- Carries a servo motor's rotor, encoder and output pinion. 100,000 a year.
- Datum: the mounting face, x = 0; the output end is negative.
- Output end: 8 h6 to x = -25, key 3 x 3 x 16 centred at -16, M3 thread 6 deep.
- Bearings: 8 x 19 x 6 from x = 1 to 7, and 6 x 19 x 6 from 55.9 to 61.9.
- Rotor core: bore 9 (+0.02 / -0.025), from x = 13.7 to 43.8, with a 2 mm ring of 9 mm bore at each end. It passes its torque to the shaft with no key.
- Encoder hub: bore 5 from x = 61.9, closed at 67.3, held by an M2.5 screw that reaches back to x = 62.5.
- Load: 78 N across at x = -21.25 (99 N briefly), 54 N along, 1.12 N m, 6000 rpm.

Every neighbour sits on one axis, so the shaft is turned from C45 bar, hardened, and ground between the centres of its own tapped ends. Their countersinks are 60°, like the grinding centres, and 0.52 mm deep. At 90° the same mouth would take only 0.3 mm of depth, but the centre would ride on the inner edge, where the thread starts.

A collar, 10.5 across from x = 7 to 11.7, stops the front bearing on one side and the rotor on the other. Behind it the diameters only fall, 9.03, 8, 6 and 5, so rotor, rear bearing and encoder hub go on from the rear. The 8 mm neck gives the rear bearing its shoulder.

The core has no key, so its seat is 9.03 js5. That is 0.007 to 0.058 mm tight in the punched bore, and by estimate holds 7 N m at the least.

Relief grooves, 1 wide and 0.2 deep, clear the wheel at three ground shoulders. The front one is the most stressed section: 1,900 N mm over 43 mm³ is 44 MPa, or 56 MPa at 99 N. The stub ends at x = 67, 0.3 short of the hub's inner face, so the hub's screw clamps the bearing and not the shaft's end.

The model, in CadQuery:

```python
"""Shaft, built along z: the program's z is the brief's x, with z = 0 on the mounting face."""

import cadquery as cq

LEAD_IN = 0.3
M2, M2_5, M3 = 2, 2.5, 3
PITCH = {M2: 0.4, M2_5: 0.45, M3: 0.5}
DRILL_POINT = 0.3  # height of a drill's point over its diameter
FRONT_BEARING = (8, 19, 6)
REAR_BEARING = (6, 19, 6)
SEAT_PLAY = 0.01  # of the stub in the encoder hub
SEAT_TIGHT = 0.005  # k5 on the shaft
FRONT_BEARING_AT = 1
REAR_BEARING_AT = 55.9
REAR_FACE_AT = REAR_BEARING_AT + REAR_BEARING[2]
STACK_AT = 13.7
CORE_BORE = 9
CORE_TIGHT = 0.03
BALANCE_T = 2
SHAFT_D = 7.995
SHAFT_OUT = 25
KEY_W, KEY_LENGTH, KEYWAY_DEPTH = 3, 16, 1.8
KEY_AT = -16
END_THREAD = 6
COLLAR_D = 10.5
NECK_D = 8
NECK_AT = 46.2
STUB_D = 5
STUB_AT = REAR_FACE_AT - 0.2
SHAFT_END_AT = 67
STUB_THREAD = 5.4
CENTRE_SINK, CENTRE_DEPTH = 0.3, 0.52  # across and along: 60°, as the tapped ends serve as centres
RELIEF_W, RELIEF_DEPTH = 1, 0.2  # at the ground shoulders


def turned(*corners):
    """A turned piece, from the (diameter, z) corners of its half section."""
    return (
        cq.Workplane("XZ")
        .polyline([(d / 2, z) for d, z in corners])
        .close()
        .revolve(360, (0, 0, 0), (0, 1, 0))
    )


def ring(bore, outside, height):
    return cq.Workplane("XY").circle(outside / 2).circle(bore / 2).extrude(height)


def tapped_hole(d, thread):
    """A blind hole down from z = 0: the centre, the thread, the tap drill beyond it and the drill's point."""
    core, drilled = d - PITCH[d], thread + 1.5 * PITCH[d]
    return turned(
        (0, 0),
        (d + 2 * CENTRE_SINK, 0),
        (d, -CENTRE_DEPTH),
        (d, -thread),
        (core, -thread),
        (core, -drilled),
        (0, -drilled - DRILL_POINT * core),
    )


def shaft_steps():
    """Each diameter of the shaft, with where it begins and ends."""
    bearing_end = FRONT_BEARING_AT + FRONT_BEARING[2]
    return [
        (SHAFT_D, -SHAFT_OUT, 0),
        (FRONT_BEARING[0] + SEAT_TIGHT, 0, bearing_end),
        (COLLAR_D, bearing_end, STACK_AT - BALANCE_T),
        (CORE_BORE + CORE_TIGHT, STACK_AT - BALANCE_T, NECK_AT),
        (NECK_D, NECK_AT, REAR_BEARING_AT),
        (REAR_BEARING[0] + SEAT_TIGHT, REAR_BEARING_AT, STUB_AT),
        (STUB_D - SEAT_PLAY, STUB_AT, SHAFT_END_AT),
    ]


def shaft_reliefs():
    """The floor and the beginning of each relief groove."""
    _, front, _, core, _, rear, _ = shaft_steps()
    return [(d - 2 * RELIEF_DEPTH, start) for d, start in ((front[0], front[2] - RELIEF_W), core[:2], rear[:2])]


steps = shaft_steps()
lead_ins = [(SHAFT_D, -SHAFT_OUT), *((d, end) for d, _, end in (steps[3], steps[5], steps[6]))]

shaft = (
    turned((0, -SHAFT_OUT), *((d, z) for d, *ends in steps for z in ends), (0, SHAFT_END_AT))
    .edges("%CIRCLE")
    .filter(lambda e: any(abs(e.radius() - d / 2) < 0.001 and abs(e.Center().z - z) < 0.001 for d, z in lead_ins))
    .chamfer(LEAD_IN)
)

for floor, start in shaft_reliefs():
    shaft = shaft.cut(ring(floor, COLLAR_D + 1, RELIEF_W).translate((0, 0, start)))

keyway = (
    cq.Workplane("YZ", origin=(SHAFT_D / 2 - KEYWAY_DEPTH, 0, KEY_AT))
    .slot2D(KEY_LENGTH, KEY_W, 90)
    .extrude(KEY_W)
)
shaft = shaft.cut(keyway)

front_hole = tapped_hole(M3, END_THREAD).rotate((0, 0, 0), (1, 0, 0), 180).translate((0, 0, -SHAFT_OUT))
rear_hole = tapped_hole(M2_5, STUB_THREAD).translate((0, 0, SHAFT_END_AT))

result = shaft.cut(front_hole).cut(rear_hole)
```
